This is the lower half of a toy robot puppy's chest. It carries the front legs and the gearbox. Positions are x from the middle, y backwards and z up from the floor, in mm.

- Front legs: tenons 7.2 (y) × 10 (z), corners R2.5, centred at y 8, z 37.3. The leg's face is at x ±17.7, and a flange 13 high starts at x ±15.8. Legs enter sideways, drop 1.6 and are cemented.
- Upper shell: meets at z 39, rising to z 45 ahead of y −1.6.
- Gearbox: lugs with undersides at z 34.9, x ±12.7, y 21.1, held by 2 × 14 screws from below. The motor housing's underside is at z 30.75, y 8.2.
- Breast patch: cemented in front, 29 wide, from z 27.7 to the seam.
- Rump: a ball of radius 15, cut off in front at y 26.65, turns inside the rear rim about y 30, by 9.6° each way. Just past that its front edge meets the posts under the gearbox's lugs, which stop a twist by hand.
- Load: 70 N at a paw, 30 below the tenon's centre.
- 100,000 a year; tools may have one slide.

The legs and patch are cemented in, so the shell is ABS, injection moulded with 1.5 mm walls. It is drawn downwards from the seam, and the one slide forms the patch's window.

A 70 N push on a paw brings 2.1 N m to the tenon. The wall thickens to 1.7 mm in a flat pad there, and fills the space between the leg's face and its flange. The notches are open at the seam, so the flange passes over the edge and hooks behind it as the leg drops.

Two cross ribs, at y 8.2 and 13.6, tie the shoulders together. The first ends at z 30.75 and carries the motor housing. Two posts meet the gearbox lugs. Each has a well from below that leaves 1.6 mm under the screw's head.

A lip 0.7 mm thick and 0.8 mm high lines up the upper shell along each side.

CAD program (FreeCAD, mm):

```python
"""Lower chest shell."""

import math
import FreeCAD as App
import Part
from FreeCAD import Vector

WALL = 1.5  # head and torso
DRAFT = 1
PATCH_TAPER = 0.014
PLAY = 0.2  # across a moulded pivot
LIP, LIP_HEIGHT = 0.7, 0.8  # the step that lines two shells up
CLEAR = 2.2
WELL = 4.4
WELL_POST = 6.6
WELL_FLOOR = 1.6
SEAM = 39  # height of the torso's seam
# Where a leg's tenon goes into the torso.
SHOULDER = {
    "y": 8,
    "z": 37.3,
    "depth": 1.7,  # of the wall that grips it
    "pad": (11, 15.6),  # width and height of the boss round it
    "radius": 4.9,  # of that boss's corners
}
LEG_X, PAD_X = 20.3, 17.6
# A rounded body about its fullest point. Each pair runs minus, plus; a power of 2 is an ellipse, and 3 is fuller.
CHEST = {
    "at": (0, 17, SEAM),
    "x": (17.5, 17.5),  # how far it reaches each way
    "y": (22, 36),
    "z": (14.5, 17.5),
    "full": (2.7, 2.2),  # power of its section
    "ends": (3.3, 2.5),  # power of its profile
    "lift": 6,  # how far its front end rises
}
CHEST_RIM = [(28.7, 20), (29.8, SEAM), (27.5, 60)]  # y, z
SEAM_STEP, SEAM_GAP = [(-1.6, 45), (2.6, SEAM)], 0.15  # the seam climbs over the patch, and is open there: the head bears on the shoulders
PATCH = [(0, 46.5), (7, 46), (11.5, 43.8), (13.7, 41), (14.5, 36.5), (13.7, 32), (11.2, 29.4), (6, 28), (0, 27.7)]  # x, z
VENT, VENT_D = (14.6, 27.3), 1.2
TENON = (7.2, 10)
TENON_R = 2.5
TENON_ROOT = 0.4
TENON_EAR = 1.5
CHEST_RIBS = [(8.2, 30.75), (13.6, 32)]  # y and top; they tie the shoulders together, and the first carries the gearbox's nose
CHEST_SCREWS = [(-12.7, 21.1), (12.7, 21.1)]
THIGH_FLAT = 2.6
DRIVE_Z = 38  # the motor's axis and the gearbox's seam
LUG_T = 3.1
UP = Vector(0, 0, 1)
DOWN = Vector(0, 0, -1)
FAR = 100


def reach(turn, power):
    return (abs(math.cos(turn)) ** power + abs(math.sin(turn)) ** power) ** (-1 / power)


def loop(points):
    curve = Part.BSplineCurve()
    curve.interpolate(Points=points, PeriodicFlag=True, Parameters=[float(i) for i in range(len(points) + 1)])
    return Part.Wire([curve.toShape()])


def lobe(form, inset=0.0, rings=12, spokes=32):
    """The lobe as one smooth loft, or the one that lies an inset under its skin."""
    x, y, z = ([r - inset for r in form[axis]] for axis in "xyz")
    sections = []
    for k in range(-rings, rings + 1):
        turn = k / rings * math.radians(88)
        rise, size = (reach(turn, form["ends"][k > 0]) * f(turn) for f in (math.sin, math.cos))
        points = []
        for j in range(spokes):
            about = math.tau * (j / spokes + 1 / 8)
            c, s = math.cos(about), math.sin(about)
            r = size * reach(about, form["full"][s > 0])
            u, v, w = r * c * x[c > 0], r * s * z[s > 0], rise * y[k > 0]
            points.append(Vector(*form["at"]) + Vector(u, w, v + form["lift"] * max(-rise, 0) ** 3))
        sections.append(loop(points))
    return Part.makeLoft(sections, True, False, False, 8)


def polygon(points):
    return Part.makePolygon(points + points[:1])


def post(at, way, d, length, draft=DRAFT):
    """A round post or hole that starts with the diameter d and widens by its draft."""
    if draft:
        return Part.makeCone(d / 2, d / 2 + length * math.tan(math.radians(draft)), length, Vector(*at), way)
    return Part.makeCylinder(d / 2, length, Vector(*at), way)


def rib(x, y, z, draft=DRAFT):
    """An upright rib or pocket that has its size at z[0] and widens toward z[1]."""
    grow = abs(z[1] - z[0]) * math.tan(math.radians(draft))
    (x0, x1), (y0, y1) = x, y
    sections = []
    for h, g in zip(z, (0, grow)):
        sections.append(polygon([
            Vector(x0 - g, y0 - g, h),
            Vector(x1 + g, y0 - g, h),
            Vector(x1 + g, y1 + g, h),
            Vector(x0 - g, y1 + g, h),
        ]))
    return Part.makeLoft(sections, True, True)


def across(profile):
    """A side view, as y and z, drawn out through the whole width."""
    return Part.Face(polygon([Vector(-FAR, y, z) for y, z in profile])).extrude(Vector(2 * FAR, 0, 0))


def window(half, y, taper):
    """An opening that is alike left and right, has its size at y = 0 and narrows to the back."""
    middle = (half[0][1] + half[-1][1]) / 2
    outline = half + [(-x, z) for x, z in half[-2:0:-1]]
    sections = []
    for at in y:
        size = 1 - taper * at
        sections.append(loop([Vector(x * size, at, middle + (z - middle) * size) for x, z in outline]))
    return Part.makeLoft(sections, True, True)


def oblong_outline(seat, size, radius, x):
    """A rounded oblong about a leg's seat; its sides lean in from the seam, for draft."""
    heights = (seat["z"] - size[1] / 2, SEAM, seat["z"] + size[1] / 2)
    lean = math.tan(math.radians(DRAFT))
    corners = [Vector(x, seat["y"] + s * (size[0] / 2 - abs(z - SEAM) * lean), z) for s in (1, -1) for z in heights[::s]]
    bends = []  # start, middle and end of each corner's arc
    for i, corner in enumerate(corners):
        if abs(corner.z - SEAM) < 1:
            bends.append((corner, None, corner))
            continue
        a = (corners[i - 1] - corner).normalize()
        b = (corners[(i + 1) % len(corners)] - corner).normalize()
        half = a.getAngle(b) / 2
        run = radius / math.tan(half)
        middle = corner + (a + b).normalize() * (radius / math.sin(half) - radius)
        bends.append((corner + a * run, middle, corner + b * run))
    edges = []
    for i, (start, middle, end) in enumerate(bends):
        edges.append(Part.LineSegment(bends[i - 1][2], start).toShape())
        if middle is not None:
            edges.append(Part.Arc(start, middle, end).toShape())
    return Part.Wire(edges)


def oblong(seat, size, radius, x):
    """The rounded oblong between two widths x."""
    return Part.Face(oblong_outline(seat, size, radius, x[0])).extrude(Vector(x[1] - x[0], 0, 0))


def between_flanks(x):
    """All between two faces that are x from the middle at the seam, and lean in from it."""
    lean = 10 * math.tan(math.radians(0.6))
    points = [Vector(s * (x - lean * abs(k)), 0, SEAM + s * k * 10) for s in (-1, 1) for k in (-1, 0, 1)]
    return Part.Face(polygon(points)).extrude(Vector(0, FAR, 0))


def leg_pads(seat):
    """The bosses for a pair of legs."""
    return oblong(seat, seat["pad"], seat["radius"], (-LEG_X, LEG_X)).common(between_flanks(PAD_X))


def tenon(seat, gap=0.0):
    """A left leg's tenon, flared at its root; or, with a gap, its notch in the shells."""
    size, root = [size + 2 * gap for size in TENON], LEG_X - THIGH_FLAT
    bar = oblong(seat, size, TENON_R + gap, (PAD_X - seat["depth"] - 0.5, root - TENON_ROOT))
    flare = Part.makeLoft([
        oblong_outline(seat, size, TENON_R + gap, root - TENON_ROOT),
        oblong_outline(seat, [s + 2 * TENON_ROOT for s in size], TENON_R + gap + TENON_ROOT, root),
    ], True, True)
    return bar.fuse(flare)


def flange_rooms(seat):
    size = (TENON[0] + 0.4, TENON[1] + 2 * TENON_EAR + PLAY)
    return oblong(seat, size, TENON_R + 0.1, (-PAD_X, PAD_X)).common(between_flanks(PAD_X - seat["depth"]))


def tenon_notches(seat):
    notch = tenon(seat, 0.04)
    return [notch, notch.mirror(Vector(0, 0, 0), Vector(1, 0, 0))]


def seam_lip(form, y):
    """The lower shell's lip along the stretch y of the seam."""
    stretch = Part.makeBox(2 * FAR, y[1] - y[0], 1 + LIP_HEIGHT, Vector(-FAR, y[0], SEAM - 1))
    return lobe(form, WALL - LIP).common(stretch)


def under_chest_seam(gap=0.0):
    (top_y, top), (foot_y, _) = SEAM_STEP
    return across([(-FAR, -FAR), (FAR, -FAR), (FAR, SEAM), (foot_y - gap, SEAM), (top_y - gap / 3, top - gap), (-FAR, top - gap)])


def behind_rim():
    return across([*CHEST_RIM, (FAR, CHEST_RIM[-1][1]), (FAR, CHEST_RIM[0][1])])


CHEST_LIP = (15, 23)
CHEST_SCREW_Z = DRIVE_Z - LUG_T - WELL_FLOOR


def make_lower_chest_shell():
    room = lobe(CHEST, WALL).fuse(flange_rooms(SHOULDER))
    room = room.cut([post((x, y, DRIVE_Z - LUG_T), DOWN, WELL_POST - 0.3, 14) for x, y in CHEST_SCREWS])
    room = room.cut([rib((-13.5, 13.5), (y - 0.55, y + 0.55), (top, 20)) for y, top in CHEST_RIBS])

    shell = lobe(CHEST).fuse(leg_pads(SHOULDER))
    shell = shell.common(under_chest_seam(SEAM_GAP))
    shell = shell.fuse(seam_lip(CHEST, CHEST_LIP))
    shell = shell.cut(behind_rim())
    shell = shell.cut(room)
    shell = shell.cut(window(PATCH, (-12, SHOULDER["y"] - 2), PATCH_TAPER))
    shell = shell.cut(tenon_notches(SHOULDER))
    shell = shell.cut([post((x, y, CHEST_SCREW_Z), DOWN, WELL - 0.2, 14) for x, y in CHEST_SCREWS])
    shell = shell.cut([post((x, y, CHEST_SCREW_Z), UP, CLEAR, 3, 0) for x, y in CHEST_SCREWS])
    shell = shell.cut(post((*VENT, SEAM - 2), DOWN, VENT_D, 12, 0))
    return shell.removeSplitter()


result = make_lower_chest_shell()
Part.show(result)
```
